A drone's rotor arm is a tube, 35 mm outside, that slides 92 mm into a socket and comes off for transport. A threaded collar, loose on the tube, holds it there. The collar needs something fixed on the tube to push against; that is this part.
- It stays on the tube for good, its inner end 92 from the tube's end.
- Inner end: it meets the socket's mouth, a ring from 37.2 to 42.6 diameter.
- Outer end: the collar's shoulder, with a 35.6 opening, at the bottom of a 43.5 bore 15 deep. The socket's 45 thread can't enter that bore.
- The collar must clamp this part before it runs onto the socket.
- Pull along the tube: 500 N, when someone lifts the drone by an arm. Bending goes from tube to socket directly.
- Outdoors, in rain.
- 120 a year.

The collar's force passes straight through from shoulder to socket, so this is a plain ring in compression, and only the arm's own pull reaches its hold on the tube. I turn it from 6061 tube, part it off and face it.

Length decides whether the joint works. The collar's bore is 15 deep, so a ring of 16 is clamped before the socket's thread meets the step. A ring of 14 would stay loose.

The bore is 35.2, which leaves 0.1 all round for adhesive. Over 15 mm of full bore the bond has 1,650 mm², so 500 N gives 0.3 N/mm². The outside is 42: it clears the collar's bore by 0.75 and covers most of the socket's mouth. All four edges have a 0.5 chamfer. The collar can't pass over this ring, so it has to come from the tube's outer end.

The model, in CadQuery:

```python
"""Ferrule."""

import cadquery as cq

ARM_D = 35
ARM_PLAY = 0.2
FERRULE_D, FERRULE_LENGTH = 42, 16

ARM_BORE = ARM_D + ARM_PLAY
FERRULE_OUTSIDE = [(FERRULE_D - 1, 0), (FERRULE_D, 0.5), (FERRULE_D, FERRULE_LENGTH - 0.5), (FERRULE_D - 1, FERRULE_LENGTH)]
FERRULE_INSIDE = [(ARM_BORE + 1, 0), (ARM_BORE, 0.5), (ARM_BORE, FERRULE_LENGTH - 0.5), (ARM_BORE + 1, FERRULE_LENGTH)]

ferrule = (
    cq.Workplane("XZ")
    .polyline([(d / 2, z) for d, z in FERRULE_OUTSIDE + FERRULE_INSIDE[::-1]])
    .close()
    .revolve(360, (0, 0, 0), (0, 1, 0))
)

result = ferrule
```
